A loading trolley carries a basket of heavy machine parts to a wash cabinet. Its castors sit under a low frame and its rails on a high one; a post at each corner joins the two.

- Height from the underside of the low frame to the underside of the high one: 383 mm.
- Low frame: 40 mm square tubes that meet two neighbouring sides of the post at its foot.
- High frame: a 40 mm wide tube that lies across the post's top, with its outer side in line.
- Down load: 700 kg of payload, basket and carriage, which can sit off centre. Allow half on one post: 700 × 9.81 / 2 = 3,430 N.
- The two rear posts each hold a handle arm on their outer side, 353 mm above the foot. Half of a 300 N push acts on each arm, 490 mm along it.
- Dripping water and detergent.
- 160 a year.

Each post is a 383 mm length of 40 × 40 × 2 mm square tube in stainless 304, sawn square at both ends and welded into the frame. It has no holes or fittings, so all four are alike, and stainless takes the drips without paint.

The neighbours decide the 40 mm: the low tubes meet a flat face of their own width, and the tube on top covers the post's end with both sides in line. A round post would need the end of each low tube shaped to fit it.

Strength leaves a wide margin. The wall has 297 mm² of section, so the down load gives 3,430 / 297 = 12 MPa. At the rear, the handle matters more: 150 × 490 = 73,500 N·mm on 3,540 mm³ adds 21 MPa. A thicker wall would only add mass to a trolley that is pushed by hand.

The model, in OpenSCAD:

```openscad
// Trolley leg.

$fn = 96;

RAIL_Z = 700;
RAIL_H = 50;
TUBE = 40;
DECK_Z = RAIL_Z - RAIL_H - 2;
CASTOR_H = 213;
PAD_T = 12;
BRACE_Z = CASTOR_H + PAD_T;
w = TUBE;
h = TUBE;
wall = 2;
length = DECK_Z - TUBE - BRACE_Z;

module rounded_rectangle(w, h, r) {
    offset(r = r)
        square([w - 2 * r, h - 2 * r], center = true);
}

linear_extrude(height = length)
    difference() {
        rounded_rectangle(w, h, 1.5 * wall);
        rounded_rectangle(w - 2 * wall, h - 2 * wall, 0.5 * wall);
    }
```
